In a motorised plate tower this part stands upright on the base, carries the upper works and separates the electronics on its left from the lift on its right. Datum: tower axis, x right, y back, z = 0 on the base.
- The 8 mm base and the overhang above it are 344 mm apart. Both have holes for M4 screws at x = -31, y = ±60 and ±160.
- Four steel posts, 14 mm in diameter, at x = ±160, y = ±177, also carry the upper works and keep them from tipping sideways.
- A rotor hub, 50 mm in diameter on the axis, hangs down to 17 mm below the overhang's underside. It must not be touched.
- A sheet-metal back lies against the left face at x = -35. It has M3 nuts at y = ±167, z = 30, 172 and 314, and its screws come from the right.
- Two cable bundles cross at y = 20, z = 70, through a 20 mm opening, and bend away on the left.
- The overhang's rim has a radius of 185 mm; stay inside it.
- Worst load: 150 N from front or back, 1,024 mm above the base.
- Wiped with ethanol; 150 a year.

A plain plate does this job: 8 x 360 x 344 mm of aluminium, laser-cut, drilled, tapped and powder coated.

The hub limits the thickness. With its middle at x = -31, an 8 mm wall ends at x = -27 and passes the 25 mm hub radius by 2 mm; a 12 mm wall would leave no gap. Eight millimetres still leave 2 mm of metal on each side of an M4 thread in the plate's edge, so no brackets are needed.

There are four such threads below and four above, 11 mm deep. If the wall alone took the push, one outer screw would see at most 150 N x 1.024 m / 0.32 m = 480 N. That is why the outer screws are 320 mm apart. The 360 mm width keeps the corners within a radius of 183.4 mm, under the overhang's rim.

The six M3 holes for the back are countersunk on the right, which leaves that face flat for wiping. The 20 mm cable hole is countersunk to 24 mm on the left, so the bundles don't bend over a sharp edge.

CAD program (build123d, mm):

```python
"""Column wall; x = 0 is the middle of its thickness, which stands at x = -31 from the tower axis."""

from build123d import *

PITCH = {3: 0.5, 4: 0.7, 5: 0.8, 6: 1, 8: 1, 10: 1.5}  # M8 is the fine thread
CLEAR = {3: 3.4, 4: 4.5, 5: 5.5, 6: 6.6, 8: 9}
SINK = 2.24  # a countersunk head, in screw diameters
WALL_T, WALL_X, WALL_L, WALL_H = 8, -31, 360, 344
WALL_STUDS = [(WALL_X, y) for y in (-160, -60, 60, 160)]
LIP_SCREWS = [(y, z) for y in (-167, 167) for z in (30, WALL_H / 2, WALL_H - 30)]
LEAD_D, LEAD_Y, LEAD_Z = 20, 20, 70  # cable hole between the lift and the electronics
UP, DOWN = Rot(0, 0, 0), Rot(180, 0, 0)
EAST = Rot(0, 90, 0)
WEST = Rot(0, -90, 0)
ON_FLOOR = (Align.CENTER, Align.CENTER, Align.MIN)


def seats(points, z, way=UP):
    """Places on a level face; way is the side that the screws come from."""
    return [Pos(x, y, z) * way for x, y in points]


def tap(m, places, depth):
    """Blind thread; the core hole goes three pitches deeper."""
    with Locations(*places):
        CounterBoreHole((m - PITCH[m]) / 2, m / 2, depth, depth + 3 * PITCH[m])


def countersink(m, places, depth=None):
    with Locations(*places):
        CounterSinkHole(CLEAR[m] / 2, SINK * m / 2, depth, 90)


with BuildPart() as wall:
    Box(WALL_T, WALL_L, WALL_H, align=ON_FLOOR)
    studs = [(0, y) for _, y in WALL_STUDS]
    tap(4, seats(studs, 0, DOWN) + seats(studs, WALL_H), 11)
    countersink(3, [Pos(WALL_T / 2, y, z) * EAST for y, z in LIP_SCREWS])
    with Locations(Pos(-WALL_T / 2, LEAD_Y, LEAD_Z) * WEST):  # the edge that the cables bend over is broken
        CounterSinkHole(LEAD_D / 2, LEAD_D / 2 + 2, None, 90)

result = wall.part
```
